- Front half of the round nose on a toy robot. The hand grips it to twist the nose on and off; the twist takes about 20 N mm.
- Datum: the mouth of the cup behind it, 28.6 mm across outside.
- Inside, the cup is bored 25.6 mm (±0.1) with five ribs that stand in to 25.2 mm, down to a ledge at 3.2 mm. One key, 2 mm wide, stands in to radius 12.3 mm, from 0.7 mm below the mouth to the ledge.
- In front, on the axis, it holds a balancing tip. The tip's slit peg springs out to 4.3 mm, is 4.5 mm long and wants a plain 4.2 mm hole. The tip must come out again.
- The toy, some 150 g, can stand on that tip.
- It may reach 8 mm in front of the mouth.
- Joined to the cup for good.

The cap starts at the cup's mouth and only narrows from there, so it draws straight off its mould. Its wall is not even: the core comes out through the spigot, which leaves 2.8 mm just ahead of the mouth against 1.3 mm at the front. That ring must be packed and cooled for its thickness, or it sinks where the nose is widest. The cap is ABS, 28.6 mm across at the mouth, flush with the cup, and rounds off to a front 6.2 mm ahead.

A spigot 3 mm long and 25.5 mm across goes into the cup. It crushes the five ribs by 0.15 mm each and stops when the two rims meet, 0.2 mm short of the ledge, so the joint line closes.

Ribs alone might creep under repeated twisting. A notch 2.1 mm wide in the spigot takes the cup's key, which then carries the hand's torque: 20 N mm at 12.5 mm is under 2 N.

The tip's hole is 4.2 mm and runs through a boss 4.5 mm long with a 1.3 mm wall. That supports the peg over its whole length, where the shell alone would hold it over little more than a millimetre. A small chamfer leads the peg in.

The part in FreeCAD (millimetres):

```python
"""Nose cap."""

import FreeCAD as App
import Part
from FreeCAD import Vector

WALL = 1.3
RIB = 1.2
EDGE_R = 0.5
PLAY = 0.1  # the unit of clearances
LEAD_IN = 0.3
HOLE_D = 4.2  # the kit's own peg hole
CRUSH = 0.3
NOSE_BELLY = (14.3, 16.2)
NOSE_SHOULDER = ((13.3, 19.3), (11, 21.2))
NOSE_FRONT = ((7, 22.1), (3.5, 22.4))
NOSE_SPIGOT = 3
NOSE_BORE_R = 12.8
NOSE_KEY_W = 2  # the hand turns the cup by the cap
TIP_STEM_L = 4.5
FAR = 45  # beyond the cap


def outline(*points):
    """A face through the points; a pair of points is an arc through the first to the second."""
    edges = []
    here = Vector(points[0][0], 0, points[0][1])
    for step in (*points[1:], points[0]):
        if isinstance(step[0], tuple):
            middle, end = [Vector(x, 0, z) for x, z in step]
            edges.append(Part.Arc(here, middle, end).toShape())
        else:
            end = Vector(step[0], 0, step[1])
            edges.append(Part.LineSegment(here, end).toShape())
        here = end
    return Part.Face(Part.Wire(edges))


def lead_in(diameter, size=LEAD_IN):
    """The chamfer at the mouth of a hole that runs down from z = 0."""
    return Part.makeCone(diameter / 2 - PLAY, diameter / 2 + size, size + PLAY, Vector(0, 0, -size - PLAY))


def make_nose_cap():
    """The cap meets the cup at the nose's widest line, so that both draw off their moulds.

    z runs forward from the cup's back; the cup's mouth is at z = 16.2.
    """
    belly_z = NOSE_BELLY[1]
    spigot_r, spigot_z = NOSE_BORE_R - PLAY / 2, belly_z - NOSE_SPIGOT
    brow_z = NOSE_SHOULDER[1][1]
    front_z = NOSE_FRONT[1][1]
    boss_r, boss_z = HOLE_D / 2 + WALL, front_z - TIP_STEM_L

    spigot = ((spigot_r - RIB, spigot_z), (spigot_r - CRUSH, spigot_z), (spigot_r, spigot_z + CRUSH), (spigot_r, belly_z))
    boss = ((0, front_z), (0, boss_z), (boss_r - PLAY, boss_z), (boss_r, front_z - WALL))
    corner = (spigot_r - RIB - 2 * PLAY, brow_z - WALL - 2 * PLAY)
    profile = outline(*spigot, NOSE_BELLY, NOSE_SHOULDER, NOSE_FRONT, *boss, corner)
    cap = profile.revolve(Vector(0, 0, 0), Vector(0, 0, 1), 360)
    rounded = [
        e for e in cap.Edges
        if isinstance(e.Curve, Part.Circle)
        and abs(e.Curve.Radius - corner[0]) < 1e-3
        and abs(e.Curve.Center.z - corner[1]) < 1e-3
    ]
    cap = cap.makeFillet(WALL, rounded)

    key_w = NOSE_KEY_W + PLAY
    key_y = EDGE_R + PLAY - NOSE_BORE_R
    key = Part.makeBox(key_w, RIB, NOSE_SPIGOT, Vector(-key_w / 2, key_y - RIB, spigot_z))
    hole = Part.makeCylinder(HOLE_D / 2, FAR)
    mouth = lead_in(HOLE_D).translated(Vector(0, 0, front_z))
    return cap.cut(key).cut(hole).cut(mouth).removeSplitter()


result = make_nose_cap()
Part.show(result)
```
